In a narrow press head, this part joins the moving nut, the guide carriage and the tool. Origin: the screw's axis; heights are above the deck at mid-setting. It moves from 15 mm below to 10 mm above that.

- Nut: its flange, 22 across, rests at 78; M3 threads 8 in front and behind. The 8 mm screw's tip reaches up to 25 below the flange.
- Carriage: face 23 behind; four M3 threads, 20 apart across and 15 in height, about 74.
- Tool plate: 8 thick, its top at 44; M4 screws 12 left and right.
- Return spring: 28 right, 18.5 behind, 56 high, on an M3 post that holds it 10 from its base.
- Home switch: 8 across, 18.5 left, 89 high, face 24 behind; it sees metal within 2 mm near the top.

A fixed seat begins at 97, and side covers stand 24 left and right and end 12 behind, in front of the spring's post. Load 50 N, 150 N in a stall. 25 a year.

Nut and tool share one axis, so the press force runs straight through a solid block and the carriage only guides. I mill it from 6061-T6, with cross holes drilled in a jig. At 42 mm high with its web (34 without), 40.5 wide and 37 deep it weighs about 0.14 kg.

The carriage's upper threads lie above the nut's seat. A web 9 mm thick therefore rises 8 mm behind the nut. Short screws hold there, and 40 mm ones pass through the block below. At the top of the travel the web ends at 96 mm, 1 mm under the seat.

The block reaches 22.5 mm to the left, so the web covers the home switch's full width at a gap of 1 mm. To the right it ends at 18 mm, which puts the spring post's hook at 28. A 9 mm bore, 26 mm deep, swallows the screw's tip. The nut's screws come from below, countersunk so that the tool plate lies flat.

The model, in build123d:

```python
"""Ram."""

from typing import NamedTuple
from build123d import *

RIGHT = (1, 0, 0)
LEFT = (-1, 0, 0)
REAR = (0, 1, 0)
UP = (0, 0, 1)
DOWN = (0, 0, -1)
CUT = Mode.SUBTRACT
PAD_PITCH = 24
SLIDE_H = 13
SLIDE_PITCH = 20
SHORT_SLIDE = (34.7, 15)
BACK_Y = 36
HEAD_SLIDE_Z = 74
RAM_Z = (44, 78)
RAM_X = (-22.5, 18)
END_RANGE = [-15, 10]
HEAD_SPRING = (28, 18.5, 56, 135)  # x, y, lower and upper anchor
PITCH = {3: 0.5, 4: 0.7, 5: 0.8, 6: 1, 8: 1.25, 10: 1.5}
CLEAR = {3: 3.4, 4: 4.5, 5: 5.5, 6: 6.6, 8: 9, 10: 11}
HEADS = {"Cap": {3: (5.5, 3, 2.5), 4: (7, 4, 3), 5: (8.5, 5, 4), 6: (10, 6, 5)},
         "Button": {3: (5.7, 1.65, 2), 4: (7.6, 2.2, 2.5), 5: (9.5, 2.75, 3), 6: (10.5, 3.3, 4)},
         "Sunk": {3: (6.72, 1.86, 2), 4: (8.96, 2.48, 2.5), 5: (11.2, 3.1, 3), 6: (13.44, 3.72, 4)},
         "Hex": {6: (10, 4, 10)}, "Set": {4: (4, 0, 2), 6: (6, 0, 3)}, "Thumb": {5: (20, 4, 0), 6: (24, 5, 0)}, "Star": {6: (30, 20, 0)}, "Wing": {6: (36, 30, 0)}}


class Screws(NamedTuple):
    """A pattern of like screws: the points under their heads (on the flat tops of sunk ones) and the way their shanks point."""
    kind: str
    d: int
    length: float
    way: tuple
    points: list
    black: bool = False

    def along(self, *xs):
        """The pattern at each of these stations."""
        return self._replace(points=[(x + dx, y, z) for dx in xs for x, y, z in self.points])

    def on(self, side):
        """A pattern of the front side (-1), as it is there or on the rear side (1)."""
        return self._replace(way=(self.way[0], -side * self.way[1], self.way[2]), points=[(x, -side * y, z) for x, y, z in self.points])

    def lifted(self, by):
        """The pattern with washers of this thickness under its heads."""
        return self._replace(points=[tuple(v - w * by for v, w in zip(p, self.way)) for p in self.points])

    def only(self, x0, x1):
        return self._replace(points=[p for p in self.points if x0 < p[0] < x1])


def grid(xs, ys, zs):
    """All points with these coordinates; each is a number or several."""
    xs, ys, zs = (v if isinstance(v, (tuple, list)) else (v,) for v in (xs, ys, zs))
    return [(x, y, z) for x in xs for y in ys for z in zs]


def pair(pitch, middle=0):
    return middle - pitch / 2, middle + pitch / 2


RAM_SCREWS = [Screws("Cap", 3, length, REAR, grid(pair(SLIDE_PITCH), BACK_Y - SLIDE_H - length + 3, z)) for length, z in zip((40, 12), pair(SHORT_SLIDE[1], HEAD_SLIDE_Z))]
END_NUT_SCREWS = Screws("Sunk", 3, 40, UP, grid(0, pair(16), RAM_Z[0]))
END_TOOL_SCREWS = Screws("Sunk", 4, 16, UP, grid(pair(PAD_PITCH), 0, RAM_Z[0] - 8), True)
BASE = (Align.CENTER, Align.CENTER, Align.MIN)


def across(axis, at):
    """The sketch plane square to an axis. Its coordinates are y, z for X; x, z for Y; x, y for Z."""
    return {"X": Plane.YZ.offset(at), "Y": Plane.XZ.offset(-at), "Z": Plane.XY.offset(at)}[axis]


def pull(sketch, axis, a, b, mode=Mode.ADD):
    extrude(sketch.sketch, b - a, dir={"X": RIGHT, "Y": REAR, "Z": UP}[axis], mode=mode)


def prism(axis, a, b, corners, mode=Mode.ADD):
    """An outline extruded from a to b. A corner is (u, v) or (u, v, radius)."""
    with BuildSketch(across(axis, a)) as outline:
        Polygon(*[c[:2] for c in corners], align=None)
        for c in corners:
            if len(c) > 2 and c[2]:
                fillet(outline.vertices().sort_by_distance((*c[:2], 0))[0], c[2])
    pull(outline, axis, a, b, mode)


def rect(u0, u1, v0, v1, r=0):
    return [(u0, v0, r), (u1, v0, r), (u1, v1, r), (u0, v1, r)]


def block(xs, ys, zs, mode=Mode.ADD):
    prism("Z", *zs, rect(*sorted(xs), *sorted(ys)), mode)


def rod(at, way, d, length, mode=Mode.ADD):
    with Locations(Plane(at, z_dir=way)):
        Cylinder(d / 2, length, align=BASE, mode=mode)


def lathe(at, way, profile, mode=Mode.ADD):
    """A profile of (radius, height) revolved about the line through at along way."""
    out = Plane(at, z_dir=way).x_dir
    with BuildSketch(Plane(at, x_dir=out, z_dir=out.cross(Vector(way)))) as outline:
        Polygon(*profile, align=None)
    revolve(outline.sketch, Axis(at, way), mode=mode)


def clearance(*patterns):
    for s in patterns:
        for p in s.points:
            rod(p, s.way, CLEAR[s.d], s.length, CUT)
            if s.kind == "Sunk":
                r = HEADS["Sunk"][s.d][0] / 2
                lathe(p, s.way, [(0, 0), (r, 0), (0, r)], CUT)


def tapped(*patterns, blind=False, spare=2):
    """Threads that run out through the piece, or end two pitches past the screws with the tap drill three pitches deeper."""
    for s in patterns:
        for p in s.points:
            start = Vector(p) - Vector(s.way) * spare
            rod(start, s.way, s.d, spare + s.length + (2 * PITCH[s.d] if blind else 6), CUT)
            if blind:
                rod(p, s.way, round(s.d - PITCH[s.d], 1), s.length + 5 * PITCH[s.d], CUT)


front, web, back = RAM_SCREWS[0].points[0][1], RAM_SCREWS[1].points[0][1], BACK_Y - SLIDE_H
with BuildPart() as ram:
    block(RAM_X, (front, back), RAM_Z)
    block(RAM_X, (web, back), (RAM_Z[1], RAM_Z[1] + 8))
    rod((0, 0, RAM_Z[1]), DOWN, 9, END_RANGE[1] - END_RANGE[0] + 1, CUT)
    clearance(*RAM_SCREWS, END_NUT_SCREWS)
    tapped(END_TOOL_SCREWS, Screws("Set", 3, 6, LEFT, [(RAM_X[1], *HEAD_SPRING[1:3])]), blind=True)

result = ram.part
```
